- Makes a buoy's tower show up yellow in a boat's lamp at night, from every side.
- It goes on a flat, smooth stainless panel between two solar panels. The panel is a symmetrical trapezium: 175 mm wide at the bottom, 22.7 mm at the top and 342.8 mm high.
- The panel's two long edges are weld seams to the neighbouring faces.
- There are three such panels, one on each corner of the tower.
- Sun, rain, spray and bird droppings; washed by hand.
- No load beyond wind and washing.
- 360 a year.

Light has to go back to the boat that sent it, which retroreflective film does without power. A self-adhesive yellow PET film, 0.5 mm thick, needs no holes in the panel. The three films face 120° apart, so a boat straight in front of a solar panel sees the nearest two 60° off square. Common film is rated only to 30 or 40° and may look almost dark from there, so this has to be a wide-angle grade whose data sheet gives a return at 60°.

The film follows the panel's trapezium, to show as much area as possible, but stays clear of its edges. It is 167 mm wide at the bottom, 14.7 mm at the top and about 331 mm high. That leaves roughly 3 to 6 mm along the sides, so the film lies on flat metal and not on the weld seams, where its edge would lift.

The outline is four straight cuts, made by laser. Being symmetrical, one shape serves all three corners.

The model, in CadQuery:

```python
"""Reflector."""

import math
import cadquery as cq

SHEET_T = 2
FACE_W = 284
FACE_R = 212
KINK_Z = 56
LEAN = 14.5
GUSSET_Z, REFLECTOR_T, REFLECTOR_EDGE = (160, 500), 0.5, 4
SIN_LEAN, COS_LEAN = math.sin(math.radians(LEAN)), math.cos(math.radians(LEAN))


def corner(z):
    """Radius and half width of the gap between two tower faces at height z."""
    inside = FACE_R - ((z - KINK_Z) * SIN_LEAN + SHEET_T) / COS_LEAN
    return inside / 2 + FACE_W * math.sqrt(3) / 4, inside * math.sqrt(3) / 2 - FACE_W / 4


GUSSET_RISE = cq.Vector(corner(GUSSET_Z[1])[0] - corner(GUSSET_Z[0])[0], 0, GUSSET_Z[1] - GUSSET_Z[0])
edge = REFLECTOR_EDGE
thickness = REFLECTOR_T

low, high = (corner(z)[1] - edge for z in GUSSET_Z)
result = (
    cq.Workplane("XY")
    .polyline([(-low, edge), (low, edge), (high, GUSSET_RISE.Length - 2 * edge), (-high, GUSSET_RISE.Length - 2 * edge)])
    .close()
    .extrude(thickness)
)
```
